Striking piston of a hydraulic breaker, 1,000 a year. Distances from the cylinder's rear face, at the moment of the blow.

- Bores: tail seals 48 mm, main bore 56 mm from 56 to 147, nose bore 50 mm from 200.
- Main bore grooves: return 104–127, pilot 132–138, supply 147–191. The rear chamber ends at 56.
- Chisel: 40 mm steel, struck face 30 mm diameter, at 336.
- Stroke: 50 mm back. There, supply must reach the pilot groove. At the blow, pilot must be open to return. In a blank blow, supply must join return after 6 mm more.
- Oil at 110 bar always on the front shoulder, and on the rear one for the blow. Nitrogen on the tail, 16 rising to 22 bar.
- At least 200 J a blow before losses.
- The tail must reach through seals that end 18 mm behind the datum.

Two lands and a waist do the timing. The front land, 141 to 188, uncovers the pilot groove after exactly 50 mm. The waist behind it joins pilot to return at the blow, and supply to return 6 mm later. The rear land, 89 to 113, still has 7 mm in the bore at full stroke.

The shoulders are 499 and 653 mm². Oil gives 85 J and gas about 170 J, so 255 J in all. The piston weighs 5.7 kg and strikes at about 9.5 m/s. By wave impedance that is some 290 kN, or 410 MPa on the 30 mm face.

It is turned from 16MnCr5, case hardened and ground: hard where it slides and strikes, tough inside. The lands have 0.05 mm of play and seal without rings. Five round grooves spread the oil pressure evenly round them. The nose tapers to 34 mm, and an M10 thread in the tail takes a lifting eye.

CAD program (FreeCAD, mm):

```python
"""Piston."""

import FreeCAD as App
import Part
from FreeCAD import Vector

CYL_X = 340
LAND_D = 56
NOSE_D = 50
TAIL_D = 48
WAIST_D = 50
STRIKE_D = 34
LAND_PLAY = 0.05
TAIL_END, REAR_LAND, FRONT_LAND = -35, (89, 113), (141, 188)
BALANCE, GROOVE_D = (95, 104, 154, 165, 176), 2
CHISEL_X = 676


def turn(profile):
    """Revolves a profile of (x, diameter) about the x axis."""
    points = [(profile[0][0], 0), *[(x, d / 2) for x, d in profile], (profile[-1][0], 0)]
    wire = Part.makePolygon([Vector(x, r, 0) for x, r in points + points[:1]])
    return Part.Face(wire).revolve(Vector(0, 0, 0), Vector(1, 0, 0), 360)


def step(d, x0, x1):
    return [(x0, d), (x1, d)]


def round_groove(x, radius, d):
    return Part.makeTorus(radius, d / 2, Vector(x, 0, 0), Vector(1, 0, 0))


STRIKE = CHISEL_X - CYL_X
PISTON = [(TAIL_END, TAIL_D - 3), *step(TAIL_D - LAND_PLAY, TAIL_END + 4, REAR_LAND[0]),
          *step(LAND_D - LAND_PLAY, *REAR_LAND), *step(WAIST_D, REAR_LAND[1], FRONT_LAND[0]),
          *step(LAND_D - LAND_PLAY, *FRONT_LAND), *step(NOSE_D - LAND_PLAY, FRONT_LAND[1], STRIKE - 28),
          *step(STRIKE_D, STRIKE - 6, STRIKE - 1), (STRIKE, STRIKE_D - 2)]
RELIEFS = [(x + side * GROOVE_D / 2, d) for (x, d), side in zip([PISTON[i] for i in (2, 5, 6, 9)], (-1, 1, -1, 1))]  # at the shoulders
PISTON_GROOVES = sorted(RELIEFS + [(x, LAND_D) for x in BALANCE])
PISTON_HOLE = [(8.5, 20), (10, 15)]  # lifting thread: drilled, tapped (diameter, depth)

piston = turn(PISTON)
for x, d in PISTON_GROOVES:
    piston = piston.cut(round_groove(x, d / 2, GROOVE_D))
for d, depth in PISTON_HOLE:
    piston = piston.cut(Part.makeCylinder(d / 2, depth, Vector(TAIL_END, 0, 0), Vector(1, 0, 0)))

result = piston
Part.show(result)
```
